Two roller arms are kept in step by a link, and a pin joins it to each arm; 80 pins are needed a year. The link is 25 mm thick, with a dry, lined bush for a 25 mm pin, and lies in a 27 mm gap between two levers, each 20 mm thick with a reamed 25 mm hole. If only one roller meets the stem, the link pulls with up to 74 kN. The joint rocks as the arms swing. The pin has to turn with the levers, not with the link: a small block, 4 mm high, is welded on one lever with its face 14.3 mm from the pin's axis. It must come out in the field with pliers.

The dry bush needs a hard, smooth partner and the pull needs a tough core, so the pin is turned from 16MnCr5, case-hardened, ground and plated. The shank is 24.96 mm, a running fit.

Two sections share the 74 kN: 74,000 / (2 x 491 mm²) = 75 MPa of shear. Bending is worse. With the load spread over link and levers it comes to about 640 Nm, or 416 MPa, which is why plain structural steel won't do.

The grip is 67 mm, both levers and the gap. At one end a low head, 37 mm across and 4 mm high, rests on the lever. A flat on it, 14 mm from the axis, lies 0.3 mm from the welded block and keeps the pin from turning in the levers, which have no bushes.

At the other end a groove takes a standard circlip, so pliers are the only tool needed. The end is chamfered to find its way through the holes.

The model, in CadQuery:

```python
"""Tie pin."""

import cadquery as cq

PLAY = 0.04  # comes off a pin that runs in a reamed hole or a bush
CIRCLIPS = {16: (15.2, 1, 1.1, 3.7, 2.2), 20: (19, 1.2, 1.3, 4, 2.6), 25: (23.9, 1.2, 1.3, 4.4, 3), 40: (37.5, 1.75, 1.85, 6, 4.4), 70: (67, 2.5, 2.65, 8.1, 6.6)}  # DIN 471: groove, ring, slot, lug, back
LUG_T = 10
EAR_T, EAR_GAP, SMALL_PIN = 8, 17, 16
TILT_PIN, CRANK_GAP, LEVER_T = 20, 22, 20  # the tilt cylinders' pins, and the gap between their ears; the roller arms' levers
RAM_PIN = 25
EYE_GAP = 27
SMALL_HEAD = (6, 4)
SMALL_FLAT = 1.5
KEEL_GAP = 48
KEEL_T = 8


def turned(profile):
    """The solid that a closed profile of (radius, z) sweeps about Z."""
    return cq.Workplane("XZ").polyline(profile).close().revolve(360, (0, 0, 0), (0, 1, 0))


def clip_profile(d, grip):
    """A pin whose grip is centred on z = 0, with a low head above it and a circlip groove below."""
    r, groove, slot = (d - PLAY) / 2, CIRCLIPS[d][0] / 2, CIRCLIPS[d][2]
    head, top, start = d / 2 + SMALL_HEAD[0], grip / 2 + SMALL_HEAD[1], -grip / 2 - 0.4
    return [(0, top), (head - 0.5, top), (head, top - 0.5), (head, grip / 2), (r, grip / 2), (r, start), (groove, start), (groove, start - slot), (r, start - slot),
            (r, start - slot - 1.9), (r - 0.6, start - slot - 2.5), (0, start - slot - 2.5)]


EYE_GRIP = EYE_GAP + 2 * LUG_T
EAR_GRIP, CRANK_GRIP, KEEL_GRIP, LEVER_GRIP = EAR_GAP + 2 * EAR_T, CRANK_GAP + 2 * EAR_T, KEEL_GAP + 2 * KEEL_T, EYE_GAP + 2 * LEVER_T
CLIP_PINS = {"Eye pin": (RAM_PIN, EYE_GRIP), "Tie pin": (RAM_PIN, LEVER_GRIP), "Crank pin": (TILT_PIN, CRANK_GRIP), "Small pin": (SMALL_PIN, EAR_GRIP), "Keel pin": (SMALL_PIN, KEEL_GRIP)}
name = "Tie pin"

d, grip = CLIP_PINS[name]
flat = (  # the flat for its stop
    cq.Workplane("XY", origin=(d / 2 + SMALL_FLAT, 0, grip / 2))
    .box(d, 2 * d, SMALL_HEAD[1], centered=(False, True, False))
)
pin = turned(clip_profile(d, grip)).cut(flat)

result = pin
```
